- The flexing body of a vacuum cup that lifts sheet metal and board. Heights count from the sheet.
- Top: a metal flange at 35.4. From it hangs a spigot with a 16 mm shank down to 25.9, an 18.5 mm barb below that, and a 10 mm air bore ending at 20.9.
- A ring, 25 mm bore and 27 mm outside, sits round the neck from 28 to 32.
- A filter disc, 54 × 1.5 mm, underside at 12.9, is sealed at its edge and changed from the sheet's side.
- 65 N of lift at -60 kPa, 82 N at -90 kPa, 61 N sideways; 125 N pull at the spigot.
- Stroke at least 10 mm, slope 8 degrees, width in use at most 68 mm.
- 0 to 80 °C, dust, oil traces, 10 lifts a minute.
- Yearly need: 50,000.

65 N at -60 kPa needs a circle of 37 mm. The waist is therefore 36.3 mm inside and 39.4 mm outside, 37.8 mm on the mean.

Oil rules out natural rubber, so it is NBR. It is compression moulded round a one-piece core, and the waist stretches by half to let the core out. The filter later goes in the same way.

The lower cone is 1.7 mm thick and the lip thins to 0.8 mm, to follow the sheet. A 1.1 mm groove pinches the 1.5 mm disc. Ten cleats stop the disc after 3 mm, before the upper cone is drawn flat, and leave air gaps between them. With the lower fold closed to two walls, the stroke is 12.9 - 3.4 + 3 = 12.5 mm.

The neck's 14 mm bore grips the 16 mm shank. Its shoulder hangs on the barb inside a thick collar, below the ring.

CAD program (CadQuery, mm):

```python
"""Bellows."""

from math import cos, radians, sin, tan
import cadquery as cq

CUP_H = 35.4
LIP_D = 52.5
LIP_T = 0.8  # the edge is fully rounded
LIP_ANGLE = 30
WAIST_R = 3
LOWER_CONE_ANGLE = 35
FOLD_D = 59
FOLD_Z = 11.6  # underside of the rim
FOLD_H = 4
LAND_RISE = 0.4  # the land on the rim climbs toward the cone
CONE_D = 50.6  # where both cones meet the rim
UPPER_CONE_ANGLE = 38
COLLAR_D = 32.8
COLLAR_Z = 28
COLLAR_BLEND = 3
NECK_D = 27
TAB_W, TAB_L, TAB_H = 1.5, 3.5, 0.6  # square-ended tab that runs from the rim down the lower cone
LOWER_WALL = 1.7
WAIST_INNER_R = 4.3
UPPER_WALL_RIM, UPPER_WALL_COLLAR = 2, 2.6
CEILING_Z = 23
NECK_BORE = 14  # drawn free: the shank stretches it 14 % and squeezes its wall 18 % against the ring
NECK_L = 8.5  # of that bore, drawn free
NECK_MOUTH = 1  # lead-in for the barb
BARB_PLAY = 0.2
DISC_PINCH = 0.2  # drawn free: on each face of the disc's edge, so that no dust passes round it
DISC_PLAY = 0.3  # on the diameter of its groove
DISC_LEAD_R = 1.5  # where the cones lead the disc's edge into its groove
INNER_R = 0.5
ROOT_R = 0.3  # in the corners that flex, against tearing
CLEATS, CLEAT_W = 10, 2  # they rib the upper cone and stop the disc before the cone flattens; the air passes between them
DISC_D = 54
DISC_T = 1.5
DISC_Z = 12.9  # its underside
RING_H = 4
RING_BORE = 25  # leaves the neck 3.25 of its 5.5 wall while the barb passes
RING_BORE_EDGE = 0.5  # and the corners of its groove in the neck
BARB_D = 18.5
BARB_EDGE = 0.7  # on its back and its crest, and in the corner of the rubber that hangs on it
DISC_RISE = 3  # of the fold, until its disc lies on the cleats; the lower fold closes flat for the rest of the stroke
FOLD_TOP = FOLD_Z + FOLD_H
CONE_Z = FOLD_TOP + LAND_RISE
CONE_TOP = CONE_Z + (CONE_D - COLLAR_D) / 2 * tan(radians(UPPER_CONE_ANGLE))
CLEAT_Z = DISC_Z + DISC_T + DISC_RISE
SHOULDER_Z = CUP_H - NECK_L


def polar(length, angle):
    """A step of that length and direction in a section."""
    return cq.Vector(length * cos(radians(angle)), length * sin(radians(angle)))


def crossing(a, angle_a, b, angle_b):
    """Where two lines of a section meet, each given by a point and its direction."""
    along = polar(1, angle_b)
    return a + polar((b - a).cross(along).z / polar(1, angle_a).cross(along).z, angle_a)


def corners(*points):
    """The corners of a section that lie at these points."""
    nearest = [cq.selectors.NearestToPointSelector(cq.Vector(point).toTuple()) for point in points]
    return sum(nearest[1:], nearest[0])


lip_centre = cq.Vector((LIP_D - LIP_T) / 2, LIP_T / 2)
lip_top = lip_centre + polar(LIP_T / 2, 90 - LIP_ANGLE)
lip_under = lip_centre - polar(LIP_T / 2, 90 - LIP_ANGLE)
rim_root = cq.Vector(CONE_D / 2, FOLD_Z)
cone_foot, cone_top = cq.Vector(CONE_D / 2, CONE_Z), cq.Vector(COLLAR_D / 2, CONE_TOP)
waist = crossing(lip_top, -LIP_ANGLE, rim_root, LOWER_CONE_ANGLE)
groove_floor, groove_roof = DISC_Z + DISC_PINCH, DISC_Z + DISC_T - DISC_PINCH

# The lower cone has an even wall; the lip thins toward its edge, the upper cone toward the rim.
lower_inside = rim_root + polar(LOWER_WALL, 90 + LOWER_CONE_ANGLE)
waist_inside = crossing(lip_top - polar(LOWER_WALL, 90 - LIP_ANGLE), -LIP_ANGLE, lower_inside, LOWER_CONE_ANGLE)
lower_edge = crossing(lower_inside, LOWER_CONE_ANGLE, cq.Vector(0, groove_floor), 0)
upper_edge = crossing(cone_foot - polar(UPPER_WALL_RIM, 90 - UPPER_CONE_ANGLE), -UPPER_CONE_ANGLE, cq.Vector(0, groove_roof), 0)
ceiling_edge = crossing(cone_top - polar(UPPER_WALL_COLLAR, 90 - UPPER_CONE_ANGLE), -UPPER_CONE_ANGLE, cq.Vector(0, CEILING_Z), 0)
recess, groove = (BARB_D + BARB_PLAY) / 2, (DISC_D + DISC_PLAY) / 2

outline = (
    cq.Workplane("XY")
    .polyline([
        lip_top, waist, rim_root,
        (FOLD_D / 2, FOLD_Z), (FOLD_D / 2, FOLD_TOP),  # rim
        cone_foot, cone_top,
        (COLLAR_D / 2, COLLAR_Z),
        (RING_BORE / 2, COLLAR_Z), (RING_BORE / 2, COLLAR_Z + RING_H),  # groove for the neck ring
        (NECK_D / 2, COLLAR_Z + RING_H), (NECK_D / 2, CUP_H),
        (NECK_BORE / 2, CUP_H), (NECK_BORE / 2, SHOULDER_Z),  # the bore that seals on the shank
        (recess, SHOULDER_Z), (recess, CEILING_Z),  # room for the barb
        ceiling_edge, upper_edge,
        (groove, groove_roof), (groove, groove_floor),  # groove for the filter disc
        lower_edge, waist_inside, lip_under,
    ])
    .threePointArc((LIP_D / 2, LIP_T / 2), lip_top)
    .wire()
)
section = (
    cq.Sketch()
    .face(outline.val())
    .vertices(corners(waist)).fillet(WAIST_R).reset()
    .vertices(corners(waist_inside)).fillet(WAIST_INNER_R).reset()
    .vertices(corners(cone_top)).fillet(COLLAR_BLEND).reset()
    .vertices(corners(lower_edge, upper_edge)).fillet(DISC_LEAD_R).reset()
    .vertices(corners(ceiling_edge)).fillet(INNER_R).reset()
    .vertices(corners((recess, SHOULDER_Z))).fillet(BARB_EDGE).reset()
    .vertices(corners((RING_BORE / 2, COLLAR_Z), (RING_BORE / 2, COLLAR_Z + RING_H))).fillet(RING_BORE_EDGE).reset()
    .vertices(corners(rim_root, (groove, groove_floor), (groove, groove_roof))).fillet(ROOT_R).reset()
    .vertices(corners((NECK_BORE / 2, CUP_H))).chamfer(NECK_MOUTH).reset()
)
bellows = cq.Workplane("XZ").placeSketch(section).revolve(360, (0, 0, 0), (0, 1, 0))

# Cleats under the collar; their flat feet run out into the upper cone, over the folded waist
cleat_in, mid_wall = recess + INNER_R, cone_foot - polar(UPPER_WALL_RIM / 2, 90 - UPPER_CONE_ANGLE)
toe, head = (crossing(mid_wall, -UPPER_CONE_ANGLE, cq.Vector(0, z), 0) for z in (CLEAT_Z, CEILING_Z))
cleat = (
    cq.Workplane("XZ")
    .polyline([(cleat_in, CLEAT_Z), toe, head, (cleat_in, CEILING_Z)])
    .close()
    .extrude(CLEAT_W / 2, both=True)
    .edges("|Z")
    .fillet(INNER_R)
)
for i in range(CLEATS):
    bellows = bellows.union(cleat.rotate((0, 0, 0), (0, 0, 1), i * 360 / CLEATS))

# Tab on the lower cone
slope = radians(LOWER_CONE_ANGLE)
tab = (
    cq.Workplane(cq.Plane((rim_root.x, 0, rim_root.y), (cos(slope), 0, sin(slope)), (-sin(slope), 0, cos(slope))))
    .center(-TAB_L, 0)
    .box(TAB_L + TAB_H * 2, TAB_W, TAB_H * 2, centered=(False, True, True))  # its upper end runs out inside the rim
)
bellows = bellows.union(tab)

result = bellows
```
